The debris basket of a pool cleaner is a polypropylene moulding, and its front wall needs a filter panel. Water flows outward through it, about 13 m³/h shared with four other panels, and grains of 0.2 mm must stay in.

From the middle of the wall and the basket's underside: there are four columns of windows, each 41 mm wide, centred 23 and 69 mm to either side. The lower row runs from 12 to 74 mm up, the upper row from 81 to 149 mm. The wall is 2 mm thick and flat inside for at least 95 mm to either side. Nothing should catch leaves when the owner rinses the basket.

Pool chemicals, and a garden hose at every emptying. 30,000 of this panel a year.

One panel covers all eight windows, which means one piece to place and one edge to hold.

It is woven polypropylene with 180 micron openings, under the 0.2 mm asked. Being the same plastic as the basket, it can be moulded into the wall and bond there, without glue or frame. It lies flush with the inside, so leaves rinse off.

The outline is 188 x 147 mm. That gives 4.5 mm of overlap beyond the outer windows at the sides and 5 mm above and below, for the basket's plastic to grip. The bars between the windows hold it as well, so no free field is wider than 41 mm.

At 0.5 mm thick it takes a quarter of the wall. A steel-rule die cuts it from the roll, with corners rounded by 2 mm.

CAD program (CadQuery, mm):

```python
"""Front filter mesh. x = 0 is the middle of the wall; y runs up the wall, and y = 0 lies 173 mm above the basket's underside, so the whole panel lies below it. z points into the basket."""

import math
import cadquery as cq

BASKET = (-108.5, 108.5, 49.5, 152)
BASKET_Z = 24
BASKET_TOP = 185
BASKET_TILT = 12
MESH_T = 0.5
CLIP_DOWN = 17


def tan(degrees):
    return math.tan(math.radians(degrees))


BASKET_MID = (BASKET[2] + BASKET[3]) / 2
BASKET_HIGH = BASKET_TOP + 12  # where it has its full size


def rim_z(y):
    return BASKET_TOP - (y - BASKET_MID) * tan(BASKET_TILT)


def window_top(y):
    """The front windows end under the cover's clip."""
    return rim_z(y) - (CLIP_DOWN + 6)


low = BASKET_Z + 7 - BASKET_HIGH
high = window_top(BASKET[2]) + 5 - BASKET_HIGH

# woven polypropylene, 180 micron; drawn as a plain sheet
panel = (
    cq.Workplane("XY", origin=(0, low, 0))
    .box(2 * 94, high - low, MESH_T, centered=(True, False, False))
    .edges("|Z")
    .fillet(2)
)

result = panel
```
